- Chassis that carries an 800 mm turntable on rails, in and out of a blasting cabinet.
- Datum: the turntable's axis at the chassis's top face; y toward the door, z up.
- A 70 mm hub passes through at the datum. Its flange rests on top, with four M6 threads on a 92 mm circle, screwed from below.
- Four stub axles with 12.5 mm necks sit at z = -32, y = -390 and +475, on side faces 535 mm apart.
- The rails' inner faces are 565 mm apart, and their tops lie at z = -62.
- A closing plate is welded across the door end, at y = 675.
- 50 kg may stand anywhere on the table, even at its rim.
- Spent grit must fall through.
- 40 a year.

One folded channel does most of the job, with two ribs welded in beside the hub. A frame of tubes would need a jig to line up its axles; here the laser cuts all the axle, hub and screw holes in the flat, and two bends set the side faces square.

I use 4 mm S235, 535 mm wide and 55 mm deep, so the lower edges stay 7 mm above the level of the rail tops. With 500 N at the rim nearest the door, the outer axles carry 457 N, which gives 457 × 475 mm = 217 N m at the hub. The section there has about 7 cm³, so it sees about 30 MPa.

That leaves steel to spare, and six windows of 190 × 220 mm let the grit through. The sheet ends 35 mm beyond the inner axles and runs to the closing plate at the door end.

The model, in FreeCAD:

```python
"""Trolley."""

import math
import FreeCAD as App
import Part
from FreeCAD import Vector

WIDTH = 1350
DECK = 830
SHEET, WALL = 3, 4
MID_Y = WIDTH / 2
TUBE = 40
BEAM_H = 30
BEAM_TOP = DECK + SHEET + BEAM_H
RAIL_TOP = BEAM_TOP + TUBE
TROLLEY_W, TROLLEY_Y, TROLLEY_TOP, TROLLEY_H, WHEEL_Y = 535, 250, 965, 55, (285, 1150)  # the table's rim overhangs the inner axles by 10 mm
WHEEL_D = 60
AXLE_D = 12.5
HUB_D = 70
HUB_PCD = 92


def polar(r, angle):
    return (r * math.cos(math.radians(angle)), r * math.sin(math.radians(angle)))


def circle_of(pcd, n, start=None):
    """Places on a bolt circle; they straddle the x axis unless a start angle is given."""
    return [polar(pcd / 2, (180 / n if start is None else start) + 360 * k / n) for k in range(n)]


def folded(width, length, height, t):
    """A sheet folded down along both sides, its top at z = 0; the inside radius is one thickness."""
    def block(w, top, r):
        box = Part.makeBox(w, length, height + top, Vector(-w / 2, 0, -height))
        bends = [e for e in box.Edges
                 if abs(e.CenterOfMass.z - top) < 1e-3 and abs(abs(e.CenterOfMass.x) - w / 2) < 1e-3]
        return box.makeFillet(r, bends)

    return block(width, 0, 2 * t).cut(block(width - 2 * t, -t, t))


def rounded_window(x, y, w, l, r):
    box = Part.makeBox(w, l, WALL, Vector(x - w / 2, y - l / 2, -WALL))
    corners = [e for e in box.Edges
               if abs(e.Vertexes[0].X - e.Vertexes[-1].X) < 1e-3 and abs(e.Vertexes[0].Y - e.Vertexes[-1].Y) < 1e-3]
    return box.makeFillet(r, corners)


trolley = folded(TROLLEY_W, WIDTH - TROLLEY_Y, TROLLEY_H, WALL)
trolley = trolley.translated(Vector(0, TROLLEY_Y - MID_Y, 0))

cuts = [Part.makeCylinder((HUB_D + 0.4) / 2, WALL, Vector(0, 0, -WALL))]
for x, y in circle_of(HUB_PCD, 4):
    cuts.append(Part.makeCylinder(7 / 2, WALL, Vector(x, y, -WALL)))
for y in WHEEL_Y:
    axle = Vector(-TROLLEY_W, y - MID_Y, RAIL_TOP + WHEEL_D / 2 - TROLLEY_TOP)
    cuts.append(Part.makeCylinder((AXLE_D + 0.3) / 2, 2 * TROLLEY_W, axle, Vector(1, 0, 0)))
for y in (-245, 245, 515):  # spent abrasive falls through
    for x in (-120, 120):
        cuts.append(rounded_window(x, y, 190, 220, 20))

result = trolley.cut(cuts).removeSplitter()
Part.show(result)
```
